Cooling air enters a drill rig's bonnet through two openings in each side skin, one above the other, 130 mm wide, 340 and 170 mm high, with a 30 mm bar between them. One part has to cover both from inside and keep stones and fingers out while it lets the air through; an upright baffle stands inside, 16 mm behind the openings' rear edge. It gets dust, spray and an occasional shove by hand, and the rig needs one on each side, 80 a year.

Both openings can share one sheet, since the bar between them is narrow. It is 160 × 570 mm, which laps the skin by 15 mm all round for the welds and just clears the baffle.

The air passes through 24 level slots of 120 × 9 mm, spaced 22 mm apart. A slot of 9 mm stops stones and most fingers, and the 13 mm bars between are stiff enough over 120 mm to take a push by hand. About two slots fall behind the skin's bar and do nothing; an even row is simpler than a gap. The other 22 leave about 234 cm² for air.

A 2 mm S355 sheet, laser-cut, suits this number. Pressed louvres would shed rain better but need a tool. The slots' ends are round, so no crack starts there when the bonnet shakes.

CAD program (FreeCAD, mm):

```python
"""Vent grille, drawn where it sits on the rig: x runs aft from the front axle, y up from the ground. The openings start at x = 3565, y = 1310."""

import FreeCAD as App
import Part
from FreeCAD import Vector

SKIN = 2


def slot(x, y, length, width):
    """A round-ended cutter through the skin, centred on (x, y); length is overall."""
    r = width / 2
    h = length / 2 - r
    edges = [
        Part.LineSegment(Vector(x - h, y - r, 0), Vector(x + h, y - r, 0)).toShape(),
        Part.Arc(Vector(x + h, y - r, 0), Vector(x + h + r, y, 0), Vector(x + h, y + r, 0)).toShape(),
        Part.LineSegment(Vector(x + h, y + r, 0), Vector(x - h, y + r, 0)).toShape(),
        Part.Arc(Vector(x - h, y + r, 0), Vector(x - h - r, y, 0), Vector(x - h, y - r, 0)).toShape(),
    ]
    return Part.Face(Part.Wire(edges)).extrude(Vector(0, 0, SKIN))


plate = Part.makeBox(3710 - 3550, 1865 - 1295, SKIN, Vector(3550, 1295, 0))
corners = [e for e in plate.Edges if e.BoundBox.ZLength > SKIN / 2]
plate = plate.makeFillet(6, corners)
plate = plate.cut([slot(3630, 1325 + 22 * k, 120, 9) for k in range(24)])

result = plate
Part.show(result)
```
